This block joins a prosthetic foot's carbon spring to the standard alignment pyramid above it. Take the pyramid's seat centre as datum. The pyramid's base, 33 mm across, rests 3 mm below it; under that is a tenon 32 mm long across the foot, 20 mm wide and 7 mm deep, with four M5 threads at ±10.75 mm across and ±5.5 mm along. The spring is 12 mm thick and 38 mm wide. Its upper face falls to the rear at 45° and passes 33 mm below the datum at 2 mm forward. There one M10 bolt comes up square through a 10.5 mm hole in it, 18.5 mm from the spring's front end. With the wearer's 1,226 N on the toe, 138 mm ahead, nothing may slip or twist. It works in wet shoes, and 1,500 are made a year.

The toe load gives 1,226 × 0.138 = 169 N m, passed between a steel tenon and a single bolt. I mill the block from 7075-T6, which holds an M10 thread well and is light at the end of a swinging leg, then anodise it against wet.

A mortise 0.1 mm larger than the tenon takes twist on its flats. It is 7.3 mm deep, so the pyramid's base lands on the top face and not on the tenon's end. Four screws come from below through 7.7 mm of metal, with 9 mm wells for their heads.

Underneath, the seat slopes at 45° to match the spring, and the M10 thread is 18.4 mm deep. One bolt alone would let the foot turn, so a step stands 0.2 mm ahead of the spring's end and stops it. Left open, that gap would still let the foot turn 0.2 / 19 = 0.01 rad, or 0.6°, so the spring is pushed up against the step before the bolt is tightened; its 10.5 mm hole leaves 0.25 mm round the bolt for that. The block is 38 mm wide, flush with the spring, with 12 mm corners and a rounded upper front.

The part in build123d (millimetres):

```python
"""Ankle body. z = 0 is the floor, so the brief's datum, the pyramid's seat centre, is at z = 164; y runs to the rear."""

import math
from collections import namedtuple
from build123d import *

ANKLE_SEAT_Z = 164
DOME_FOOT = -3
TENON_D, TENON_W, TENON_L, TENON_PLAY, TENON_GAP, MORTISE_R = 32, 20, 7, 0.1, 0.3, 3.5  # the flats square a pyramid and carry the leg's twist
TENON_SCREW_X = 10.75
TENON_SCREW_Y = 5.5
TENON_GRIP = 8
ANKLE_W, ANKLE_FRONT, ANKLE_BACK, ANKLE_CORNER, ANKLE_FOOT = 38, -26, 20, 12, 113
NOSE_TOP, NOSE_H, NOSE_R = -18, 141, 30
ANKLE_TOP = ANKLE_SEAT_Z + DOME_FOOT
KEEL_END, KEEL_SLOPE, KEEL_T, ANKLE_BOLT = (-19.2, 139.8), 45, 12, 18.5
KEEL_RUN, KEEL_BOW, KEEL_FALL, KEEL_SOLE, KEEL_ROCKER, KEEL_TIP = 57, 31, 15, 112, 141, 21
END_GAP = 0.2
UP = (0, 0, 1)
DOWN = (0, 0, -1)
COARSE = {2: 0.4, 2.5: 0.45, 3: 0.5, 4: 0.7, 5: 0.8, 6: 1, 8: 1.25, 10: 1.5}
POINT = 0.5 / math.tan(math.radians(59))  # height of a drill's point, in diameters
REAM_STOCK = 0.2
REAM_SHORT = 0.7


def sin(degrees):
    return math.sin(math.radians(degrees))


def cos(degrees):
    return math.cos(math.radians(degrees))


Corner = namedtuple("Corner", "u v radius")


def outline(plane, *points):
    """A closed sketch. A point with a third number is reached by an arc of that radius, a list of points by a spline; a Corner is filleted."""
    with BuildSketch(plane) as sketch:
        with BuildLine():
            here = points[0]
            for step in (*points[1:], points[0]):
                if isinstance(step, list):
                    Spline(here, *step)
                    step = step[-1]
                elif len(step) == 3 and not isinstance(step, Corner):
                    RadiusArc(here, step[:2], step[2])
                elif math.dist(here, step[:2]) > 1e-6:
                    Line(here, step[:2])
                here = step[:2]
        make_face()
        for u, v, radius in (step for step in points if isinstance(step, Corner)):
            fillet(sketch.vertices().sort_by_distance((u, v, 0))[0], radius)
    return sketch.sketch


def half_section(*points):
    """Radius and height of a turned piece."""
    return outline(Plane.XZ, *points)


Bore = namedtuple("Bore", "kind at along d depth pitch lead", defaults=(0, 0))


def drilled(at, along, d, depth):
    return Bore("drill", at, along, d, depth)


def flat_bottomed(at, along, d, depth):
    return Bore("flat", at, along, d, depth)


def tapped(at, along, d, depth, pitch=0):
    return Bore("tap", at, along, d, depth, pitch or COARSE[d])


def pilot(hole):
    """Diameter and full depth of the drill that opens a hole."""
    if hole.kind == "tap":
        core = hole.d - hole.pitch
        return round(core * 20) / 20 if core < 3 else round(core + 0.01, 1), hole.depth + 1.6 * hole.pitch
    return (round(hole.d - (REAM_STOCK if hole.d <= 13 else 0.5), 1), hole.depth + REAM_SHORT) if hole.kind == "ream" else (hole.d, hole.depth)


def sink(holes):
    """Cuts a table of holes into the piece that is being built."""
    for hole in holes:
        d, depth = pilot(hole)
        flat = hole.kind in ("flat", "bore")
        mouth = [(0, 0), (hole.d / 2 + hole.lead, 0), (hole.d / 2, hole.lead)]
        shape = half_section(*mouth, (hole.d / 2, hole.depth), (d / 2, hole.depth), (d / 2, depth), (0, depth + (0 if flat else POINT * d)))
        add(Plane(hole.at, z_dir=hole.along) * Solid.revolve(shape.face(), 360, Axis.Z), mode=Mode.SUBTRACT)


TENON_SCREWS = [(x, y) for x in (-TENON_SCREW_X, TENON_SCREW_X) for y in (-TENON_SCREW_Y, TENON_SCREW_Y)]
MORTISE_DEEP, SCREW_SEAT = TENON_L + TENON_GAP, TENON_L + TENON_GRIP


def mortise(top):
    with BuildSketch(Plane.XY.offset(top)) as sketch:
        RectangleRounded(TENON_D + TENON_PLAY, TENON_W + TENON_PLAY, MORTISE_R)
    return sketch.sketch


def mortise_holes(top):
    return [drilled((x, y, top - MORTISE_DEEP), DOWN, 5.3, TENON_GRIP) for x, y in TENON_SCREWS]


def travel(start, heading, *moves):
    """Stations (y, z, heading) along straights (a length) and bows (radius, degrees)."""
    stations = [(*start, heading)]
    for move in moves:
        y, z, heading = stations[-1]
        if isinstance(move, tuple):
            chord, middle = 2 * move[0] * abs(sin(move[1] / 2)), heading + move[1] / 2
            stations.append((y + chord * cos(middle), z + chord * sin(middle), heading + move[1]))
        else:
            stations.append((y + move * cos(heading), z + move * sin(heading), heading))
    return stations


def beside(station, left, on=0):
    y, z, heading = station
    return y - left * sin(heading) + on * cos(heading), z + left * cos(heading) + on * sin(heading)


KEEL = travel(KEEL_END, -KEEL_SLOPE, KEEL_RUN, (KEEL_BOW, KEEL_SLOPE + KEEL_FALL - 180), KEEL_SOLE, (KEEL_ROCKER, -KEEL_FALL - 3), KEEL_TIP - 15)
KEEL_NORMAL = (0, sin(KEEL_SLOPE), cos(KEEL_SLOPE))


def ankle_plan(z):
    with BuildSketch(Plane.XY.offset(z)) as sketch:
        with Locations((0, (ANKLE_FRONT + ANKLE_BACK) / 2)):
            RectangleRounded(ANKLE_W, ANKLE_BACK - ANKLE_FRONT, ANKLE_CORNER)
    return sketch.sketch


ANKLE_SEAT_AT = (0, *beside(KEEL[0], KEEL_T / 2, ANKLE_BOLT))
ANKLE_HOLES = [tapped(ANKLE_SEAT_AT, KEEL_NORMAL, 10, 18.4), *mortise_holes(ANKLE_TOP), *(flat_bottomed((x, y, ANKLE_FOOT), UP, 9, ANKLE_TOP - SCREW_SEAT - ANKLE_FOOT) for x, y in TENON_SCREWS)]

half = KEEL_T / 2
with BuildPart() as ankle:
    extrude(ankle_plan(ANKLE_FOOT), ANKLE_TOP - ANKLE_FOOT)
    nose = outline(Plane.YZ, (ANKLE_FRONT, NOSE_H), (NOSE_TOP, ANKLE_TOP, NOSE_R), (ANKLE_FRONT - 5, ANKLE_TOP), (ANKLE_FRONT - 5, NOSE_H))
    extrude(nose, ANKLE_W, both=True, mode=Mode.SUBTRACT)
    seat = outline(Plane.YZ, beside(KEEL[0], -half, -30), beside(KEEL[0], -half, -END_GAP), beside(KEEL[0], half, -END_GAP), beside(KEEL[0], half, 70), beside(KEEL[0], -50, 70), beside(KEEL[0], -50, -30))
    extrude(seat, ANKLE_W, both=True, mode=Mode.SUBTRACT)
    extrude(mortise(ANKLE_TOP), -MORTISE_DEEP, mode=Mode.SUBTRACT)
    sink(ANKLE_HOLES)

result = ankle.part
```
